Requirements for the distance piece above each guide roller of a linear carriage:
- It fills the 3.5 mm between the carriage's flat underside and the roller's inner ring, and is clamped there by an M5 screw.
- The inner ring is 9 mm outside and 5 mm in the bore. The seals and the turning outer ring around it must not be touched.
- At two of the four places the screw comes through a 7 mm hole and may stand 0.75 mm off its centre. The piece must still sit fully on the carriage.
- The roller carries about 125 N sideways and must not tilt.
- A pocket 19 mm in diameter surrounds it.
- Light dust, no lubrication. The yearly need is 2,000.

The two ends ask for different diameters. Against the carriage the piece needs a wide foot: at 12 mm it still has 1.75 mm of land beyond the 7 mm hole when the screw stands 0.75 mm off centre. A foot as small as the inner ring would have next to none on that side, and the roller could tilt.

Against the roller it must stay narrow, so the last 1 mm is a nose 8.5 mm in diameter, inside the 9 mm ring. The wide part thus keeps 1 mm away from the ring's face and the seals.

The bore is 5.1 mm, a close fit on the screw, so that the spacer stays centred on it. One piece serves all four rollers. It is turned from 303 stainless bar and needs no coating.

The model, in FreeCAD:

```python
"""Roller spacer, drawn upside down: the foot that meets the carriage lies at z = 0.
The nose, on top here, points down when fitted and bears on the roller's inner ring only."""

import FreeCAD as App
import Part
from FreeCAD import Vector

CAP_HEAD = {2.5: (4.5, 2), 3: (5.5, 2.5), 4: (7, 3), 5: (8.5, 4)}
BEAM_H = 37.5
ROD_Z = 31
ROLLER_W = 8
AXLE = 5
TUNNEL_Z = BEAM_H + 1
SEAT_D, SEAT_BORE, SEAT_NOSE, SEAT_H = 12, 5.1, 1, TUNNEL_Z - ROD_Z - ROLLER_W / 2  # roller spacer

foot = Part.makeCylinder(SEAT_D / 2, SEAT_H - SEAT_NOSE)
nose = Part.makeCylinder(CAP_HEAD[AXLE][0] / 2, SEAT_H)
bore = Part.makeCylinder(SEAT_BORE / 2, SEAT_H)
spacer = foot.fuse(nose).cut(bore).removeSplitter()

result = spacer
Part.show(result)
```
